On the side of a foam fuselage, this frame receives a glider's right wing, whose root section is 230 mm long and 24 mm thick. From that section's leading edge (x aft, z above the flat underside, mm) it takes the right wing's spars, 10 diameter at (65, 10) and 8 at (95, 9), and the ends of the left wing's, 10 at (51, 7.9) and 8 at (81, 6.9), which arrive from inboard, descend toward the frame at 2.4° and stop 1 short of its outer face. It also passes a lug 4 × 12.6 at (31, 10) and a 4 mm locating peg at (186, 6), and holds two sockets at (124, 9) and (140, 9), bodies 7.6 × 5.1 with flanges 13 × 10.5 × 1, which must float 0.3. The foam behind it has an opening 30 × 10 round (132, 9) for the sockets, and one from x 43 to 102 and z 1 to 16.5 for the spars. In a pull-out the right spars push up with 370 N together and the left ones down with 300 N; 2,000 a year.

Nearly equal and opposite forces meet here, so one stiff plate should carry both and pass to the foam only the 70 N difference and, as the two pairs lie 14 mm apart, a twist of about 4 N m. I mould it in ABS, 2.5 mm thick, in the outline of the wing's root.

The right spars pass through close holes. The larger one takes about 290 N on 10 × 2.5 mm, or 12 MPa. The left spars end here, so they get sleeves 12 mm deep with walls about 2 mm thick. Each bore widens from its mouth by the 2.4° between the wings, so the tube lies along the sleeve's floor instead of on an edge. A 0.5 mm chamfer leads it in.

The sockets' flanges sit in recesses with 0.3 mm of play all round. These are open toward the wing, so a bed of soft silicone keeps the sockets in when the wing is pulled off. A shallow collar behind them finds the opening in the fuselage, but with 0.5 mm of play on each side fore and aft and 0.3 up and down, where the spars have only 0.1. So the spars of both wings are pushed through this frame and the left one until the glue has set. The peg's hole too has only 0.1 mm of play on each side, because the peg sets the wing's angle.

The model, in CadQuery:

```python
"""Right root frame."""

import math
import cadquery as cq

ROOT_Y, DIHEDRAL = 50, 1.2
PLANFORM = [(0, 0, 230, 24), (180, 4, 219, 23), (360, 8, 205, 21.5), (540, 12, 191, 20), (650, 18, 178, 18), (750, 28, 167, 15.5),
            (840, 41, 162, 12.5), (895, 52, 162, 10), (922, 62, 164, 8), (938, 80, 165, 6), (946, 105, 165, 4.5), (950, 135, 163, 3.5)]
EDGE = 3  # trailing edges as thick as bead foam fills
CHORD_PLANE = cq.Plane((0, 0, 6.5), (1, 0, -0.022), (0.022, 0.0015, 1))  # holds the leading edge
CHIN = 0.12  # share of the chord behind which the underside is flat


class Spar:
    def __init__(self, d, x, z):
        self.d, self.x, self.z = d, x, z


SPARS = [Spar(10, 58, 10), Spar(8, 88, 9)]  # carbon and aluminium, for 28 N m at the root
STAGGER = 7
SPAR_LEAD = 0.5
SLEEVE_L, SLEEVE_WALL = 12, 2.2  # the sockets for their ends
FRAME_T = 2.5
LUG_X = 29
LUG_T = 4
LUG_Z = 10
LUG_H = {1: 12.6, -1: 11}  # the locking pin's barbs pass the left lug and catch behind the right one
ROOT_PEG = (186, 6)
ROOT_PEG_D = 4
PLUGS = (124, 140)
PLUG_Z = 9
PLUG = (7.6, 5.1)
PLUG_FLANGE = (13, 10.5, 1)
SOCKET_FLOAT = 0.3
SHARES = [(1 - math.cos(math.pi * k / 12)) / 2 for k in range(13)]


def swell(s):
    """Thickness of a four-digit aerofoil at the share s of its chord: 1 at its thickest."""
    return 10 * (0.2969 * math.sqrt(s) - 0.126 * s - 0.3516 * s ** 2 + 0.2843 * s ** 3 - 0.1036 * s ** 4)


def wing_points(y, nose, tail, thick):
    """Back and chin of the wing's section, from the leading edge aft."""
    o, n = CHORD_PLANE.origin, CHORD_PLANE.zDir
    rise = min(o.z - (n.x * (nose - o.x) + n.y * (y - o.y)) / n.z, thick / 2)
    chord = tail - nose
    belly = lambda s: rise * (1 - swell(0.3 * s / CHIN)) if s < CHIN else 0
    top = lambda s: rise + (thick - rise) * swell(s) if s < 0.3 else thick * swell(s) + EDGE * (1 - swell(s)) ** 1.5
    return [(nose + s * chord, top(s)) for s in SHARES], [(nose + s * CHIN * chord, belly(s * CHIN)) for s in (0, 0.06, 0.25, 0.56, 1)]


def wing_section(*row):
    back, chin = wing_points(*row)
    back_ends = [(0, back[1][1] - back[0][1]), (back[-1][0] - back[-2][0], back[-1][1] - back[-2][1])]
    chin_ends = [(0, chin[1][1] - chin[0][1]), (chin[4][0] - chin[3][0], 0)]
    return (
        cq.Workplane("XZ")
        .spline(back, tangents=back_ends, parameters=list(range(13)), scale=False)
        .lineTo(back[-1][0], 0)
        .lineTo(*chin[-1])
        .spline(chin, tangents=chin_ends, parameters=list(range(5)), scale=False)
        .wire()
    )


def spar_x(spar, side):
    return spar.x + side * STAGGER


def lug_x(side):
    return LUG_X + side * LUG_T / 2


def sleeve_mouth(spar, side):
    """Where the other wing's spar enters its socket in the right frame."""
    return cq.Vector(spar_x(spar, -side), -SLEEVE_L, spar.z - 2 * ROOT_Y * math.sin(math.radians(DIHEDRAL)) + SLEEVE_L * math.tan(math.radians(2 * DIHEDRAL)))


def sleeve_bore(spar, side):
    """It widens from its mouth by the angle between the wings, so that the spar bears all along its floor."""
    r = spar.d / 2 + 0.1
    return cq.Solid.makeCone(r, r + SLEEVE_L * math.tan(math.radians(2 * DIHEDRAL)), SLEEVE_L, sleeve_mouth(spar, side), cq.Vector(0, 1, 0))


side = 1
plug_centres = [(x, PLUG_Z) for x in PLUGS]

frame = (
    wing_section(-FRAME_T, *PLANFORM[0][1:])
    .extrude(FRAME_T)
    .pushPoints(plug_centres)
    .rect(PLUG[0] + 2 * SOCKET_FLOAT, PLUG[1] + 2 * SOCKET_FLOAT)
    .cutThruAll()
    # the sockets' flanges bear on the floors of their recesses
    .pushPoints(plug_centres)
    .rect(PLUG_FLANGE[0] + 2 * SOCKET_FLOAT, PLUG_FLANGE[1] + 2 * SOCKET_FLOAT)
    .cutBlind(PLUG_FLANGE[2])
    .pushPoints([ROOT_PEG])
    .circle((ROOT_PEG_D + 0.2) / 2)
    .cutThruAll()
    .pushPoints([(lug_x(side), LUG_Z)])
    .rect(LUG_T + 0.4, LUG_H[side] + 0.4)
    .cutThruAll()
)
for spar in SPARS:
    frame = frame.pushPoints([(spar_x(spar, side), spar.z)]).circle(spar.d / 2 + 0.1).cutThruAll()

# a collar round the sockets, which finds the opening in the fuselage
collar_h = 1.5
lean = collar_h * math.tan(math.radians(1))
collar_l = PLUGS[1] - PLUGS[0] + 13
opening_l = PLUGS[1] - PLUGS[0] + 10
collar_plane = cq.Workplane("XZ", origin=(sum(PLUGS) / 2, -FRAME_T, PLUG_Z))
collar_foot = cq.Sketch().rect(collar_l, 9.4).vertices().fillet(1.5).reset()
collar_rim = cq.Sketch().rect(collar_l - 2 * lean, 9.4 - 2 * lean).vertices().fillet(1.5 - lean).reset()
collar = collar_plane.placeSketch(collar_foot, collar_rim.moved(cq.Location(cq.Vector(0, 0, collar_h)))).loft()
opening = (
    cq.Workplane(collar_plane.plane)
    .rect(opening_l, 6.4)
    .workplane(offset=collar_h)
    .rect(opening_l + 2 * lean, 6.4 + 2 * lean)
    .loft(combine=False)
)
frame = frame.union(collar.cut(opening))

for spar in SPARS:
    mouth, way, r = sleeve_mouth(spar, side), cq.Vector(0, 1, 0), spar.d / 2 + 0.1
    frame = (
        frame.union(cq.Workplane(obj=cq.Solid.makeCone(r + SLEEVE_WALL - 0.15, r + SLEEVE_WALL, SLEEVE_L - FRAME_T, mouth, way)))
        .cut(cq.Workplane(obj=sleeve_bore(spar, side)))
        .cut(cq.Workplane(obj=cq.Solid.makeCone(r + SPAR_LEAD, r, SPAR_LEAD, mouth, way)))
    )

result = frame
```
